Rubber belts link the two axles of a toy car, one belt on each side. All the pulleys are equal. Datum: the car's middle, distances outward along the axle.

- Belt: round, 1.2 mm thick, endless, 188 mm long when slack. It runs at 20 mm, between axles 80 mm apart, and wants 5 to 8 % of stretch with no tensioner.
- Axle: plain steel rod, 1.985 to 2.035 mm.
- Neighbours on the rod: the wheel's 5 mm hub, starting at 21.9 mm, and on one side of the car a 5 mm hub ending at 18.1 mm. There the pulley fills the space between.
- A battery box lies 8.1 mm above the rear axle's centre.
- Each belt carries about 3 mN·m, and pulls with 0.4 N a strand.
- The belt must stay on when pupils pick up the car.
- 200,000 a year.

The belt's stretch sets the groove. A root diameter of 11.6 mm puts the belt's centre at 6.4 mm radius, so its path is 160 + 2π × 6.4 = 200 mm, 6.5 % over its slack length. The rim is 15 mm across: the belt lies 0.5 mm below it, and the pulley still clears the box.

The width is 3.8 mm, to fill the stack. Solid, that would be a thick lump of acetal, so both faces are dished down to a 1.4 mm web, and a 4.4 mm hub stands out to meet its neighbours. Two slides in the mould form the groove.

The bore slides at 2.05 mm and grips on a 1.94 mm land only 1 mm long, enough for 3 mN·m and easy to press.

CAD program (CadQuery, mm):

```python
"""Pulley. Origin in the middle of the groove; both faces are dished."""

import cadquery as cq

LEAD_IN = 0.3
INNER_R = 0.5  # in hidden corners of the mouldings
SLIP_BORE, PRESS_BORE = 2.05, 1.94
PULLEY_D, PULLEY_W, PULLEY_FLANGE = 15, 3.8, 0.8
PULLEY_ROOT_D, PULLEY_ROOT_W = 11.6, 1
PULLEY_DISH_D, PULLEY_WEB, PULLEY_HUB_D = 9.4, 1.4, 4.4
PULLEY_GRIP = 1


def rounded(corners):
    """A face from corners (x, y) or (x, y, radius)."""
    points = [c[:2] for c in corners]
    face = cq.Sketch().polygon(points + points[:1])
    for x, y, radius in (c for c in corners if len(c) == 3):
        face = face.vertices(cq.selectors.NearestToPointSelector((x, y, 0))).fillet(radius).reset()
    return face


def turned(corners):
    """A solid of revolution about z from corners (radius, z) or (radius, z, rounding)."""
    return cq.Workplane("XZ").placeSketch(rounded(corners)).revolve(360, (0, 0, 0), (0, 1, 0))


def pressed_bore(z0, z1, grip, d=PRESS_BORE):
    """The room of a hub's bore: a lead-in at each end, a slip fit from z0, and the land that grips at z1."""
    slip, land, end = SLIP_BORE / 2, d / 2, z1 - LEAD_IN
    return turned([(0, z0), (slip + LEAD_IN, z0), (slip, z0 + LEAD_IN), (slip, end - grip - LEAD_IN), (land, end - grip), (land, end),
                   (land + LEAD_IN, z1), (0, z1)])


side, web, rim, root = PULLEY_W / 2, PULLEY_WEB / 2, PULLEY_D / 2, PULLEY_ROOT_D / 2
pulley = (
    turned([(0, 0), (root, 0), (root, PULLEY_ROOT_W / 2, INNER_R), (rim, side - PULLEY_FLANGE), (rim, side, 0.3),
            (PULLEY_DISH_D / 2 + 0.9, side), (PULLEY_DISH_D / 2, web, INNER_R), (PULLEY_HUB_D / 2 + 0.1, web, INNER_R),
            (PULLEY_HUB_D / 2, side), (0, side)])
    .mirror("XY", union=True)
    .cut(pressed_bore(-side, side, PULLEY_GRIP))
)

result = pulley
```
